This part closes the open back of a motor drive's air duct. It also carries a silicone cradle that steadies four live capacitor cans of 105 g each, and stands as an earthed screen between them and the wall.

Measure x from the housing's centreline and y from its lower end, in mm.
- It bears on two earthed aluminium feet with M3 threads at x -64 and 29, y 32 and 156.5. Housing ribs in the same plane start at x ±70. The mounting wall is 4 behind this plane.
- Cradle: four rings of 39 diameter at x 52, y 60.5, 97.5, 138 and 175. Its six soft pegs of 5.4 sit at x 40 and 64, y 79, 118 and 156.5.
- Room: x ±72.9, y from 12.9. The fan's bay limits it to y 191.3 left of x 33, and to y 205.5 from there to x 34.5; to the right it may reach 210.5.

We build 40,000 drives a year, one part each, for dry cabinets.

Everything this plate touches lies in one plane, so it can stay flat: galvanised steel, pierced and blanked in one stroke. Steel gives the earthed screen, and its zinc makes contact with the aluminium feet.

The wall 4 mm behind sets the thickness. With 1.2 mm of sheet, 2.8 mm remains for M3 pan heads 2.4 high, so they clear the wall by 0.4. Sheet of 2 mm would leave them standing on it.

At 144.4 mm wide, the plate overlaps the housing's ribs by 2.2 mm on each side and keeps 0.7 to the duct's walls. Its main edge stops at y 190.5, before the fan. The last cradle ring reaches 175 + 19.5 = 194.5, so a wing from x 35 outward runs on to y 208 and supports it fully.

Six 5 mm holes squeeze the 5.4 mm pegs, which hold the cradle without further parts. Four holes of 3.4 take the M3 screws.

The part in build123d (millimetres):

```python
"""Back plate."""

import math
from build123d import *

def span(middle, size):
    return (middle - size / 2, middle + size / 2)


M3_HOLE = 3.4
PLATE_RIB_YS = (24, 79, 118, 156.5)
SINK_X = -17.5
SINK_HALF = 43.5
SINK_FOOT = (6, 4.5)
PLATE_Z, PLATE_Y, PLATE_WIDTH, PLATE_WING = (2.8, 4), (14, 190.5), 144.4, (35, 208)
PLATE_SCREWS = [(SINK_X + side * (SINK_HALF + SINK_FOOT[0] / 2), y) for side in (-1, 1) for y in (32, 156.5)]
CAN_X = 52
CRADLE_PEG, CRADLE_PEGS = 5, [(CAN_X + side * 12, y) for side in (-1, 1) for y in PLATE_RIB_YS[1:]]
PLANES = {"X": (Plane.YZ, Vector(1, 0, 0)), "Y": (Plane.XZ, Vector(0, 1, 0)), "Z": (Plane.XY, Vector(0, 0, 1))}
ORIGIN = [(0, 0)]


def discs(diameter, places=ORIGIN):
    with BuildSketch() as sketch:
        with Locations(*places):
            Circle(diameter / 2)
    return sketch.sketch


def outline(corners):
    """A polygon; a third number rounds that corner."""
    with BuildSketch() as sketch:
        Polygon(*[corner[:2] for corner in corners], align=None)
        for radius in sorted({corner[2] for corner in corners if len(corner) == 3}):
            places = [corner[:2] for corner in corners if corner[2:] == (radius,)]
            fillet([v for v in sketch.vertices() if any(math.dist((v.X, v.Y), place) < 1e-4 for place in places)], radius)
    return sketch.sketch


def pad(sketch, start, end, axis="Z", lean=0, mode=Mode.ADD, radius=0):
    """Extrudes a sketch from start to end along an axis; its sides draw in by lean degrees on the way, and radius rounds its far edges."""
    plane, way = PLANES[axis]
    root = Plane(origin=way * start, z_dir=way * (end - start))
    solids = []
    for face in (Pos(root.origin) * plane.location * sketch).faces():
        solid = Solid.extrude(face, way * (end - start))
        if lean:
            solid = solid.draft([side for side in solid.faces() if abs(side.normal_at().dot(way)) < 0.5], root, lean)
        if radius:
            solid = solid.fillet(radius, solid.faces().sort_by(Axis(root.origin, root.z_dir))[-1].edges())
        solids.append(solid)
    add(solids, mode=mode)


def pocket(sketch, start, end, axis="Z", lean=0, radius=0):
    pad(sketch, start, end, axis, lean, Mode.SUBTRACT, radius)


def plate_corners():
    """Its wing reaches on beside the fan, under the last capacitor."""
    (left, right), (low, top), (x, y) = span(0, PLATE_WIDTH), PLATE_Y, PLATE_WING
    return [(*corner, 3) for corner in ((left, low), (right, low), (right, y), (x, y), (x, top), (left, top))]


with BuildPart() as part:
    pad(outline(plate_corners()), *PLATE_Z)
    pocket(discs(M3_HOLE, PLATE_SCREWS), *PLATE_Z)
    pocket(discs(CRADLE_PEG, CRADLE_PEGS), *PLATE_Z)

result = part.part
```
